The mouth of a soft silicone face is a slit, and a tear would start at its two ends. This insert is cast into the skin at each end to stop it.

1. The skin is about 4.5 mm thick and very soft. It is poured round the insert and must hold it without glue.
2. The slit ends in a round hole of 2 mm. Its centre is the datum. The insert must leave the slit's side open.
3. Near the hole the skin stretches by about half when the jaw opens wide, many times a day.
4. Other inserts lie farther out, so it must stay within 7 mm of the datum.
5. It lies at the skin's inner face, must not show outside, and may be 1 mm thick at most.
6. A face has two, which makes 200 a year.

Silicone this soft tears on easily once a cut has started, so the end of the slit needs something round it that hardly stretches. Open polyester mesh does that, and the silicone flows through it and locks it in place. At 0.5 mm it stays thin enough to bend with the lips.

The shape is a horseshoe, 10 x 10 mm, with its round end centred on the hole and its legs toward the lips. Its inner radius is 2.5 mm, which leaves 1.5 mm of silicone round the hole. The band is 2.5 mm wide. The legs run 5 mm past the centre, so a tear that starts up or down also meets mesh.

It is cut by laser, which needs no tool. The ends of the legs are rounded by 1 mm, so that no sharp corner cuts into the skin.

CAD program (build123d, mm):

```python
"""Tear stop."""

from build123d import *

CUT = Mode.SUBTRACT
TAB_T = 0.5
STOP_R, STOP_W = 5, 2.5  # the horseshoe's outer radius, which is also its legs' length past the hole's centre, and its band's width


def stop_blank():
    with BuildSketch() as s:
        with Locations((-STOP_R, 0)):
            SlotCenterToCenter(2 * STOP_R, 2 * STOP_R)
            SlotCenterToCenter(2 * STOP_R, 2 * (STOP_R - STOP_W), mode=CUT)
            Rectangle(3 * STOP_R, 3 * STOP_R, align=(Align.MAX, Align.CENTER), mode=CUT)
        fillet(s.vertices().group_by(Axis.X)[0], 1)
    return s.sketch


with BuildPart() as p:
    extrude(stop_blank(), TAB_T)

result = p.part
```
